- Covers a swinging tail's gear and carries its front bearing, the motor and a circuit board.
- Datum: tail axis on the crossbar's front face; z outward.
- Crossbar: M3 threads at (±57.5, 0) and (±47, 32); 2.5 mm dowels at (±50.6, 23), 3 proud.
- Bearing: 13 mm, its flange's front face at z = 19.
- Gear: radius 50.7, z 2 to 7. Tail: z 7 to 15, swings ±78°.
- Motor cup: 19 mm, at (0, 57.5), adjustable 0.3 outward; M3 threads at ±17.5 beside it, in ears whose front is at z = 19.
- Foam buffers: two, z 8 to 13, 15 long, meeting the tail's root at 62°; up to 340 N each.
- Board standoffs: M2 at (±34.5, −4.5) and (±34.5, 38.5). Switch holder: M2 at (46.5, 1.3) and (46.5, 21.3).
- Claw clamps, 5 high, may reach in to x = ±62.5.
- Light; 5 a year.

Bearing, motor and feet must agree with each other, so I mill them from behind in one set-up. Phenolic laminate is half the weight of aluminium and insulates under the board.

The housing is 22 mm high with a 3 mm floor at z = 19, where the bearing's flange and the motor's ears rest. At the standoffs' threads it is at least 4 thick. The gear's room has a radius of 52.5, which leaves 1.8 mm round the teeth.

A solid wall from each side backs a pocket for its buffer, so the laminate takes the 340 N and not the glue. The motor slot's lower end lies at y = 48.0. A 19 mm cup pushed against it sits at exactly 57.5.

One dowel enters a 2.53 mm hole and the other a slot, so small errors in their spacing don't bind. The low feet are cut back 5.5 mm high to let the clamps under. Two windows, 26 × 18, save weight.

The part in FreeCAD (millimetres):

```python
"""Gear housing."""

import math
import FreeCAD as App
import Part
from FreeCAD import Vector

SIDES = (-1, 1)
M2 = 2
M3_CLEAR = 3.4
LEAD_IN = 0.3
STOP_ANGLE = 78
HOLE_FIRST, HOLE_PITCH, HOLE_COUNT = 69, 16, 6  # the claws stand 124 apart, or 92 one hole inward
HOLE_X = [HOLE_FIRST + k * HOLE_PITCH for k in range(HOLE_COUNT)]
CLAMP_W = 45
CLAMP_T = 5
CLAMP_X = HOLE_X[2]
MODULE = 1
GEAR_TEETH = 100
PINION_TEETH = 15
MOTOR_Y = MODULE * (GEAR_TEETH + PINION_TEETH) / 2
GEAR_Z = 2
GEAR_T = 5
TAIL_Z, TAIL_W = GEAR_Z + GEAR_T, 12.7
TAIL_HEAD = 15
ROOT_TOP_W = 33
ROOT_FLARE = 21
HOUSE_H, HOUSE_FLOOR, HOUSE_RIM = 22, 3, 6
FLOOR_Z = HOUSE_H - HOUSE_FLOOR
FOOT_LOW, FOOT_LOW_R = (57.5, 0), 7.5
FOOT_HIGH, FOOT_HIGH_R = (47, 32), 7
FEET = [(s * x, y) for x, y in (FOOT_LOW, FOOT_HIGH) for s in SIDES]
WAIST_R, SHOULDER_X, SHOULDER_R = 14, 29.5, 20
EAR_X, EAR_R, CROWN_R, CROWN_FILLET, BOSS_R, BOSS_FILLET = 17.5, 6.5, 13, 10, 17.5, 6
POCKET_R, RIM_R, FOOT_END_X, RIM_END_Y = 52.5, 44, 40, 50  # the gear's room
RELIEF_X, RELIEF_DEEP = CLAMP_X - HOLE_PITCH - CLAMP_W / 2 - 0.5, CLAMP_T + 0.5  # lets the clamps under the low feet at the 92 spacing
LAND_R, LAND_H = 30, 1  # outside this radius the floor is thicker, for the standoffs' threads
HOUSE_WINDOW_AT, HOUSE_WINDOW, HOUSE_WINDOW_R = (22, 14), (26, 18), 7  # lightening windows under the board
MESH_TRAVEL = 0.3  # the slot's lower end stops the mount at the true centre distance; it is eased outward only if the gear runs out
DOWEL_D = 2.5
DOWEL_SLIP = 2.53
DOWEL_DEEP = 4.5
DOWEL_TRAVEL = 0.6
DOWELS = [(s * 50.6, 23) for s in SIDES]  # keep the two bearings in line: the right one in a hole, the left one in a slot
BUFFER_ANGLE, BUFFER_Z, BUFFER_T, BUFFER_R = 62, TAIL_Z + 1, 5, 1.8
BUFFER_FROM, BUFFER_TO, BUFFER_BACK = 14, 29, 3  # along the flank and off it, with the tail at its stop
ABUTMENT_X, ABUTMENT_GAP, ABUTMENT_BACK, ABUTMENT_FILLET = 8, 1, 33, 5.5  # a wall from each foot backs its buffer, 340 N at most
BEARING_D = 13
BEARING_SEAT = BEARING_D - 0.01  # M7
MOUNT_D = 19
MOUNT_PLAY = 0.2
BOARD_W = 76
BOARD_H = 50
BOARD_Y = 17
BOARD_INSET = 3.5
BOARD_HOLES = [(s * (BOARD_W / 2 - BOARD_INSET), BOARD_Y + t * (BOARD_H / 2 - BOARD_INSET)) for s in SIDES for t in SIDES]
ANCHOR_AT = (49, 11.3)
ANCHOR_EAR_AT = (-2.5, 10)
ANCHOR_EARS = [(ANCHOR_EAR_AT[0], s * ANCHOR_EAR_AT[1]) for s in SIDES]
ANCHOR_SCREWS = [(ANCHOR_AT[0] + x, ANCHOR_AT[1] + y) for x, y in ANCHOR_EARS]
TAPE_T = 0.2


def prism(height, *wheels):
    """A prism whose outline runs like a belt round wheels (x, y, r): anticlockwise, clockwise if r < 0, a sharp corner if r = 0."""
    turns = []
    for (x1, y1, r1), (x2, y2, r2) in zip(wheels, wheels[1:] + wheels[:1]):
        ratio = (r1 - r2) / math.hypot(x2 - x1, y2 - y1)
        turns.append(math.atan2(y2 - y1, x2 - x1) - math.acos(round(ratio, 12)))

    def point(wheel, angle):
        x, y, r = wheel
        return Vector(x + r * math.cos(angle), y + r * math.sin(angle), 0)

    edges = []
    for i, wheel in enumerate(wheels):
        start, end = turns[i - 1], turns[i]
        if wheel[2]:
            sweep = (end - start) % (2 * math.pi) if wheel[2] > 0 else -((start - end) % (2 * math.pi))
            edges.append(Part.Arc(point(wheel, start), point(wheel, start + sweep / 2), point(wheel, end)).toShape())
        a, b = point(wheel, end), point(wheels[(i + 1) % len(wheels)], end)
        if a.distanceToPoint(b) > 1e-6:
            edges.append(Part.LineSegment(a, b).toShape())
    return Part.Face(Part.Wire(edges)).extrude(Vector(0, 0, height))


def both(*spots):
    return [(s * x, y) for x, y in spots for s in SIDES]


FLANK_R = ROOT_TOP_W / 2 * math.cos(math.radians(ROOT_FLARE)) + TAIL_HEAD * math.sin(math.radians(ROOT_FLARE))
FLANK_ANGLE = STOP_ANGLE + ROOT_FLARE - 90
FLANK = App.Placement(Vector(), App.Rotation(Vector(0, 0, 1), FLANK_ANGLE)) * App.Placement(Vector(0, FLANK_R, 0), App.Rotation())


def make_stop_buffer():
    """A wedge, whose face lies flat on the flank as the two meet."""
    travel = math.radians(STOP_ANGLE - BUFFER_ANGLE)
    face = [(x, FLANK_R / math.cos(travel) - FLANK_R - x * math.tan(travel), 0) for x in (BUFFER_FROM, BUFFER_TO)]
    back = BUFFER_BACK - BUFFER_R
    return prism(BUFFER_T, *face, (BUFFER_TO - BUFFER_R, back, BUFFER_R), (BUFFER_FROM + BUFFER_R, back, BUFFER_R))


def make_housing_plate():
    side, top = FOOT_HIGH[0] + FOOT_HIGH_R, FOOT_HIGH[1] + FOOT_HIGH_R
    lean = math.atan2(SHOULDER_X - EAR_X, MOTOR_Y - top) + math.asin(-EAR_R / math.hypot(SHOULDER_X - EAR_X, MOTOR_Y - top))

    boss_y = -FOOT_LOW_R - BOSS_FILLET
    boss_x = math.sqrt((BOSS_R + BOSS_FILLET) ** 2 - boss_y ** 2)
    waist_x = side + WAIST_R
    waist_y = FOOT_LOW[1] + math.sqrt((FOOT_LOW_R + WAIST_R) ** 2 - (waist_x - FOOT_LOW[0]) ** 2)
    shoulder_x = SHOULDER_X + SHOULDER_R * math.tan((math.pi / 2 - lean) / 2)
    crown_x = (EAR_X ** 2 + (CROWN_R + CROWN_FILLET) ** 2 - (EAR_R + CROWN_FILLET) ** 2) / (2 * EAR_X)
    crown_y = MOTOR_Y + math.sqrt((CROWN_R + CROWN_FILLET) ** 2 - crown_x ** 2)

    right = [
        (boss_x, boss_y, -BOSS_FILLET),
        (*FOOT_LOW, FOOT_LOW_R),
        (waist_x, waist_y, -WAIST_R),
        (*FOOT_HIGH, FOOT_HIGH_R),
        (shoulder_x, top + SHOULDER_R, -SHOULDER_R),
        (EAR_X, MOTOR_Y, EAR_R),
        (crown_x, crown_y, -CROWN_FILLET),
    ]
    left = [(-x, y, r) for x, y, r in right[::-1]]
    return prism(HOUSE_H, (0, 0, BOSS_R), *right, (0, MOTOR_Y, CROWN_R), *left)


def housing_room(deep, radius, half, fan, abutments=True):
    """What is milled away behind the housing: the gear's circle, a fan for the tail, and the way to the pinion, less the buffers' abutments."""
    reach, stop = 2 * POCKET_R, math.radians(fan)
    apex = (TAIL_W / 2 + 2 * TAPE_T) / math.sin(stop)
    lean, face = math.radians(FLANK_ANGLE), FLANK_R + ABUTMENT_GAP
    fan_y = apex - reach / math.tan(stop)
    pieces = [
        prism(deep, (0, apex, 0), (-reach, fan_y, 0), (0, -reach, 0), (reach, fan_y, 0)),
        Part.makeBox(2 * reach, reach, deep, Vector(-reach, RIM_END_Y, 0)),
    ]
    if abutments:
        r = ABUTMENT_FILLET
        along = lean + math.asin((face - r) / (radius - r))
        x, y = (radius - r) * math.cos(along), (radius - r) * math.sin(along)
        pieces += [
            prism(deep, (0, 0, radius), (x, y, r), (0, face / math.cos(lean), 0), (-x, y, r)),
            Part.makeBox(2 * ABUTMENT_X, reach, deep, Vector(-ABUTMENT_X, 0, 0)),
            prism(deep, (r - half, ABUTMENT_BACK + r, r), (half - r, ABUTMENT_BACK + r, r), (half, reach, 0), (-half, reach, 0)),
        ]
    else:
        pieces += [
            Part.makeCylinder(radius, deep),
            Part.makeBox(2 * half, reach, deep, Vector(-half, ABUTMENT_BACK, 0)),
        ]
    return pieces[0].multiFuse(pieces[1:]).removeSplitter()


HOUSE_ROOMS = [((POCKET_R, FOOT_END_X, STOP_ANGLE, False), BUFFER_Z), ((POCKET_R, FOOT_END_X, STOP_ANGLE), HOUSE_H - HOUSE_RIM),
               ((RIM_R, EAR_X, STOP_ANGLE), FLOOR_Z - LAND_H), ((LAND_R, EAR_X, 45), FLOOR_Z)]
BUFFER_SEATS = [App.Placement(Vector(0, 0, BUFFER_Z + BUFFER_T), App.Rotation(Vector(0, 1, 0), 180)) * FLANK,
                App.Placement(Vector(0, 0, BUFFER_Z), App.Rotation()) * FLANK]  # the left one is turned over


def mount_slots():
    y, r = MOTOR_Y + MESH_TRAVEL / 2, (MOUNT_D + MOUNT_PLAY) / 2
    play = (MESH_TRAVEL - MOUNT_PLAY) / 2
    slots = [prism(HOUSE_H, (0, y - play, r), (0, y + play, r))]
    for s in SIDES:
        slots.append(prism(HOUSE_H, (s * EAR_X, MOTOR_Y, M3_CLEAR / 2), (s * EAR_X, MOTOR_Y + MESH_TRAVEL, M3_CLEAR / 2)))
    return slots


def housing_windows():
    r = HOUSE_WINDOW_R
    w, h = HOUSE_WINDOW[0] / 2 - r, HOUSE_WINDOW[1] / 2 - r
    return [prism(HOUSE_H, (x - w, y - h, r), (x + w, y - h, r), (x + w, y + h, r), (x - w, y + h, r))
            for x, y in both(HOUSE_WINDOW_AT)]


def dowel_seats():
    (x, y), r = DOWELS[0], DOWEL_SLIP / 2
    return [prism(DOWEL_DEEP, (x - DOWEL_TRAVEL / 2, y, r), (x + DOWEL_TRAVEL / 2, y, r)),
            Part.makeCylinder(r, DOWEL_DEEP, Vector(*DOWELS[1], 0))]


def holes(diameter, spots):
    return [Part.makeCylinder(diameter / 2, HOUSE_H, Vector(x, y, 0)) for x, y in spots]


buffer = make_stop_buffer()
cuts = [housing_room(deep, *sizes) for sizes, deep in reversed(HOUSE_ROOMS)]
for x, y in both((RELIEF_X + FOOT_LOW_R / 2, 0)):
    cuts.append(Part.makeBox(FOOT_LOW_R, 3 * FOOT_LOW_R, RELIEF_DEEP, Vector(x - FOOT_LOW_R / 2, y - 1.5 * FOOT_LOW_R, 0)))
cuts += [buffer.transformed(seat.toMatrix()) for seat in BUFFER_SEATS]
cuts += mount_slots() + housing_windows()
cuts += holes(M3_CLEAR, FEET)
cuts += holes(M2, BOARD_HOLES + ANCHOR_SCREWS)
cuts += dowel_seats()
cuts += holes(BEARING_SEAT, [(0, 0)])

housing = make_housing_plate()
for tool in cuts:
    housing = housing.cut(tool)
housing = housing.removeSplitter()

rim = [e for e in housing.Edges if type(e.Curve) == Part.Circle
       and abs(2 * e.Curve.Radius - BEARING_SEAT) < 1e-4 and abs(e.Curve.Center.z - FLOOR_Z) < 1e-4]
mouths = [e for e in housing.Edges if abs(e.CenterOfMass.z) < 1e-4
          and any(math.hypot(e.CenterOfMass.x - x, e.CenterOfMass.y - y) < DOWEL_D for x, y in DOWELS)]
housing = housing.makeChamfer(LEAD_IN, rim + mouths)

result = housing
Part.show(result)
```
